Dealers fit small trackers of up to 100 g to a camera drone, and they need a shelf under the hub that turns with the camera. Measured from the pan axis, x to the right as seen from the front and y to the rear, it hangs on two M3 screws with 10 mm spacers at (30, 11) and (10, 28). A socket must still reach two M3 clamp nuts above it, at (16, 48) and (16, 88). The camera swings underneath, so shelf and screw heads must stay within 10 mm below the spacers. A hard landing gives 3 g. The yearly need is 150.

A flat plate uses least of the 10 mm: 2 mm of phenolic laminate and a 3 mm screw head take 5 mm. It is routed from sheet.

Both screws are near the front, so the shelf reaches back from them to 99 mm behind the axis. Its rear part is a frame round a 36 × 50 mm window. Both nuts lie inside that window, 5 mm from its edges, so a slim socket passes without taking the shelf off. A tracker is strapped across the bars.

The bars beside the window are 6 mm wide. With 3 N on the rear bar, 53 mm from the window's front edge, two bars of 6 × 2 mm see 159 / 8 = 20 MPa, well within the laminate. Round the screws the bars are 10 mm wide, with each hole in the middle. A second window in front saves weight.

CAD program (OpenSCAD, mm):

```openscad
// Accessory shelf. Its rear window lets a socket through to the nuts of the rear leg tube's clamps.
//
// The origin lies at (11, 47) from the pan axis, on the shelf's underside; x, y as in the brief, z up.

$fn = 96;

PLATE = 2;
M3_CLEAR = 3.4;
SHELF_HOLES = [[19, -36], [-1, -19]];
eps = 0.01;

// A closed polygon, its corners rounded, inner and outer alike.
module outline(points, radius) {
    offset(r = radius) offset(delta = -radius)
        offset(r = -radius) offset(delta = radius)
            polygon(points);
}

module circles(points, d) {
    for (p = points)
        translate(p) circle(d = d);
}

difference() {
    linear_extrude(PLATE)
        outline([[-6, -41], [38, -41], [50, -8], [42, 4], [42, 52], [-6, 52]], 4);

    translate([0, 0, -eps])
        linear_extrude(PLATE + 2 * eps) {
            outline([[4, -31], [34, -31], [42, -10], [4, -10]], 3);
            outline([[0, -4], [36, -4], [36, 46], [0, 46]], 3);
            circles(SHELF_HOLES, M3_CLEAR);
        }
}
```
